One carrier for a robot's electronics, built up on the bench and dropped in whole. It rests on four rubber mounts with M4 studs, 56 mm apart lengthwise (x) and 236 mm across (y). Datum: their middle.

On top it carries:
- a controller board, 190 x 110 mm, centred at (0, -54), with eight 3.2 mm holes round its edge at 91 and 51 mm from its own centre lines;
- a motor driver, 70 x 76 mm, fixed at (48, 18) and (48, 106);
- a radio, fixed at (-91, 84) and (-13, 84);
- a video transmitter, fixed at (-86, 34) and (-18, 34).

The three modules have ears for M4. Board and driver both shed heat downward. Everything must come off from above, since the underside can't be reached once it is in. Room: 260 mm long, 265 wide. The load is about half a kilogram, shaken by rough ground. The bay is closed and dry. Twenty a year.

Everything is fixed from above and nobody can hold a nut underneath, so the threads must belong to the tray. That suits a flat 2 mm sheet of 5052: it takes six press-in M4 nuts for the modules and eight pressed standoffs for the board. The rubber mounts carry the shaking, and half a kilogram needs no folded edges, so one laser-cut blank does the job.

The outline is 200 x 252 mm with 6 mm corners. That leaves 8 mm outside the mounts' hole centres across the tray.

Under the board I open two windows of 72 x 84 mm. A 19 mm web stays between them, and the strips round them carry the standoffs. A third window, 50 x 60 mm, lies under the driver, which still rests on a rim 8 to 10 mm wide. Air reaches both warm undersides, and the tray gets lighter.

The model, in FreeCAD:

```python
"""Electronics tray."""

import FreeCAD as App
import Part
from FreeCAD import Vector

SIDES = (-1, 1)
CLEAR = {3: 3.4, 4: 4.5, 5: 5.5, 6: 6.6, 8: 9.0}  # ISO 273, medium
CLINCH = {3: (4.2, 6.3, 1.5), 4: (5.4, 7.9, 2), 5: (6.4, 8.7, 2), 6: (8.7, 11, 4)}  # self-clinching nuts: hole, body, height
TRAY = (200, 252)
TRAY_T = 2
MOUNT_PITCH = (56, 236)
TRAY_WINDOW = (72, 84)
DRIVER_WINDOW = (50, 60)
BOARD_AT = (0, -54)
BOARD_PITCH = (91, 51)
STANDOFF_D = 4.2
BOARD_HOLES = [(a * BOARD_PITCH[0], b * BOARD_PITCH[1]) for a in (-1, 0, 1) for b in (-1, 0, 1) if a or b]
DRIVER, DRIVER_AT = (76, 70, 36), (48, 62)
RADIO, RADIO_AT = (66, 44, 20), (-52, 84)
VIDEO, VIDEO_AT = (56, 34, 16), (-52, 34)
EAR = 12


def grid(pitch, centre=(0, 0)):
    return [(centre[0] + a * pitch[0] / 2, centre[1] + b * pitch[1] / 2) for a in SIDES for b in SIDES]


def rounded_plate(size, radius, centre=(0, 0)):
    """A plate with rounded corners, its top at z = 0."""
    corner = Vector(centre[0] - size[0] / 2, centre[1] - size[1] / 2, -TRAY_T)
    box = Part.makeBox(size[0], size[1], TRAY_T, corner)
    return box.makeFillet(radius, [e for e in box.Edges if e.BoundBox.ZLength > TRAY_T / 2])


def bore(diameter, depth, at):
    return Part.makeCylinder(diameter / 2, depth, Vector(at[0], at[1], -depth))


def ears(size, centre, across=False):
    """The two fixing holes of a bought box."""
    return [(centre[0] + (not across) * way * (size[0] + EAR) / 2, centre[1] + across * way * (size[0] + EAR) / 2) for way in SIDES]


TRAY_SCREWS = ears(DRIVER, DRIVER_AT, True) + ears(RADIO, RADIO_AT) + ears(VIDEO, VIDEO_AT)

tray = rounded_plate(TRAY, 6)
cuts = []
for way in SIDES:
    cuts.append(rounded_plate(TRAY_WINDOW, 8, (BOARD_AT[0] + way * BOARD_PITCH[0] / 2, BOARD_AT[1])))  # air under the board
cuts.append(rounded_plate(DRIVER_WINDOW, 8, DRIVER_AT))
for points, diameter in ((grid(MOUNT_PITCH), CLEAR[4]), (TRAY_SCREWS, CLINCH[4][0]), ([(BOARD_AT[0] + x, BOARD_AT[1] + y) for x, y in BOARD_HOLES], STANDOFF_D)):
    for point in points:
        cuts.append(bore(diameter, TRAY_T, point))

result = tray.cut(cuts)
Part.show(result)
```
